Design the link between a robot's wrist-bend axis and its tool axis, which cross at right angles in the wrist centre, the datum. It swings ±135° between fork faces 15.5 mm to each side. On the right, a reducer's toothed ring, 50 mm across, with eight M3 threads on a 44 mm circle, ends at 14 mm. On the left, a hollow trunnion with a 34 mm pilot, 3 long, seats at 15 mm; long M3 screws must run through it and the link into the ring. Two mitre gears meet at the centre and reach 10.7 mm to the right; their grease must stay apart from the reducer's and be renewable without dismantling. Below, a housing with a 23 mm spigot seats at 44 mm, reaches up to 22.5, and has four M3 screws at ±18 fore and aft and ±9.5 across. The neck's front has two M3 threads for fixtures, 14 mm apart and 39 below the centre; a drilled spot on top of the rim, 4 mm in from the right side, marks the bend axis's zero. Peak torque is 18 N m. Quantity: 150 a year.

The body is a disc 30 mm thick and 82 mm across, which leaves 0.5 mm to each fork face, with a 52 mm wide neck down to the tool housing. Bores from the left and from below must meet at the wrist centre, so it is milled from a 6061 block, then tumbled and painted outside.

The gear room is a 34 mm bore from the left that also takes the trunnion's pilot. It stops 12 mm right of centre, 1.3 clear of the gear. With the 1 mm deep seat for the toothed ring, a 2 mm floor remains to part the two greases.

Of the ring's eight screw places only six are used, as the other two would cut into the tool shaft's bore. At 18 N m each screw carries 18 / (6 × 0.022) = 136 N.

Two plugged ports in the rim, 30° apart, let new grease in and old grease out. The bolt circle is turned so that one screw passes midway between them, with 2.5 mm of wall to each way.

The model, in OpenSCAD:

```openscad
// Wrist body.

$fn = 96;
eps = 0.01;

LEAD = 0.5;
SLIP = 0.04;
PITCH = [[3, 0.5], [5, 0.8]];
CLEAR_3 = 3.4;

R5_SPLINE_D = 50;
R5_SPLINE_PCD = 44;
R5_SCREWS = 8;

// the zero mark: its width, its depth and its distance from the link's side
SPOT_D = 2;
SPOT_DEEP = 1;
SPOT_OFF = 4;

NOSE_R = 41;
WRIST_HALF = 15;
WRIST_NECK = 44;
WRIST_NECK_HALF = 26;
NECK_FILLET = 5.5;
PORT_ANGLES = [0, 30];
PORT_D = 12;
PORT_DEPTH = 6;
NECK_HOLES = 14;
NECK_HOLE_Z = -39;
SPLINE_PILOT = 1;
WRIST_BORE = 34;
WRIST_WALL = 3;
BARREL_SPIGOT = 23;
BARREL_SCREWS = [18, 9.5];

WRIST_BOLT_TURN = 7.5;  // sets one bolt midway between the two grease ways
WRIST_BOLTS = [
    for (k = [0 : R5_SCREWS - 1])
        let (a = 180 / R5_SCREWS + WRIST_BOLT_TURN + 360 * k / R5_SCREWS,
             p = R5_SPLINE_PCD / 2 * [cos(a), sin(a)])
        if (p.y < R5_SPLINE_PCD / 2 - 5) p
];

// Round cuts go down from z = 0, into the metal.
module drill(d, depth, above = eps) {
    translate([0, 0, -depth])
        cylinder(d = d, h = depth + above);
}

// bored H7, with a lead at its mouth
module seat(d, depth) {
    r = d / 2;
    rotate_extrude()
        polygon([[0, eps], [r + LEAD, eps], [r + LEAD, 0], [r, -LEAD],
                 [r, -depth], [0, -depth]]);
}

// blind, tapped
module blind(d, depth) {
    pitch = lookup(d, PITCH);
    core = d - pitch;
    deep = depth + 3 * pitch;
    rotate_extrude()
        polygon([[0, eps], [d / 2, eps], [d / 2, -depth],
                 [core / 2, -depth], [core / 2, -deep],
                 [0, -deep - core / 2 * tan(20)]]);
}

module wrist_shape() {
    offset(r = -NECK_FILLET) offset(delta = NECK_FILLET) {
        circle(NOSE_R, $fn = 192);
        translate([-WRIST_NECK_HALF, -WRIST_NECK])
            square([2 * WRIST_NECK_HALF, WRIST_NECK]);
    }
}

module wrist_holes() {
    translate([0, WRIST_HALF, 0]) rotate([-90, 0, 0]) {
        // gear room: its floor parts the gears' grease from the J5 reducer's
        seat(WRIST_BORE, 2 * WRIST_HALF - WRIST_WALL);

        // bolts
        for (p = WRIST_BOLTS)
            translate(p) drill(CLEAR_3, 2 * WRIST_HALF + eps);
    }

    // spline seat
    translate([0, -WRIST_HALF, 0]) rotate([90, 0, 0])
        drill(R5_SPLINE_D + SLIP, SPLINE_PILOT);

    translate([0, 0, -WRIST_NECK]) rotate([180, 0, 0]) {
        // housing seat
        seat(BARREL_SPIGOT, WRIST_NECK - 11);

        // housing screws
        for (x = [-1, 1], y = [-1, 1])
            translate([x * BARREL_SCREWS.x, y * BARREL_SCREWS.y])
                blind(3, 7);
    }

    // fixture holes
    for (way = [-1, 1])
        translate([WRIST_NECK_HALF, way * NECK_HOLES / 2, NECK_HOLE_Z])
            rotate([0, 90, 0]) blind(3, 3);
}

module wrist_port() {
    drill(PORT_D, PORT_DEPTH);
    translate([0, 0, -PORT_DEPTH]) {
        blind(5, 7);
        // grease way
        drill(3, NOSE_R - PORT_DEPTH - WRIST_BORE / 2 + 1);
    }
}

difference() {
    rotate([90, 0, 0])
        linear_extrude(2 * WRIST_HALF, center = true)
            wrist_shape();

    wrist_holes();

    for (angle = PORT_ANGLES)
        rotate([0, 90 - angle, 0]) translate([0, 0, NOSE_R])
            wrist_port();

    // one of the two spots that stand in line when an axis is at zero
    translate([0, SPOT_OFF - WRIST_HALF, NOSE_R])
        drill(SPOT_D, SPOT_DEEP, above = 1);
}
```
